The nose frame of an unmanned helicopter is welded from 25 mm round tube. A camera plate and two rod antennas must be gripped to it. One design of piece must serve for both.

1. Camera plate: 3 mm thick, under the tube, with 4.5 mm holes in pairs 36 mm apart, measured square to the tube and centred on it.
2. Antennas: each has an M5 stud 7 mm long that points at the tube's axis. The stud must not touch the tube.
3. Load: the camera set weighs 0.9 kg and hangs from two grips. At 4 g that is 18 N on each. An antenna weighs 32 g and is 212 mm long.
4. Engine vibration and rain; no slipping round the tube.
5. It must go on after the frame is welded.
6. 320 pieces a year, eight for each aircraft.

The frame is already welded, so the grip is split at the tube's axis and two equal halves are bolted together. Each half stops 0.5 mm short of the axis. The 1 mm gap between them makes the bolts squeeze the tube before the halves can meet.

The plate's holes set two 4.5 mm bolt holes 36 mm apart. That leaves 3.25 mm of metal between hole and bore at the split, and 3.75 mm outside, in a width of 48 mm.

The half is 20 mm high, so 7.5 mm stands over the 12.5 mm bore radius. The central M5 thread takes the 7 mm stud there and keeps it 0.5 mm off the tube. A thickness of 12 mm along the tube is ample for 18 N.

It is milled from 6061-T6 from both faces, with all three holes drilled from above, then tumbled. 6061 stands rain without a coating.

The model, in CadQuery:

```python
"""Bar clamp."""

import cadquery as cq

SIDES = (1, -1)
CLEAR = {3: 3.4, 4: 4.5, 5: 5.5, 6: 6.6, 8: 9, 10: 11}
NOSE_D = 25
CLAMP_GAP = 0.5
BAR_CLAMP = (24, 20, 12, 18)


def half_clamp(d, half, high, thick):
    """One half of a clamp round a tube that lies along X."""
    return (
        cq.Workplane("XY", origin=(0, 0, CLAMP_GAP))
        .box(thick, 2 * half, high - CLAMP_GAP, centered=(True, True, False))
        .edges("|X and >Z")
        .fillet(2)
        .cut(cq.Workplane("YZ").circle(d / 2).extrude(thick / 2, both=True))
    )


half, high, thick, bolt = BAR_CLAMP
result = (
    half_clamp(NOSE_D, half, high, thick)
    .faces(">Z")
    .workplane(origin=(0, 0, high))
    .pushPoints([(0, s * bolt) for s in SIDES])
    .hole(CLEAR[4])
    .faces(">Z")
    .workplane(origin=(0, 0, high))
    .hole(5)  # M5 for an antenna
)
```
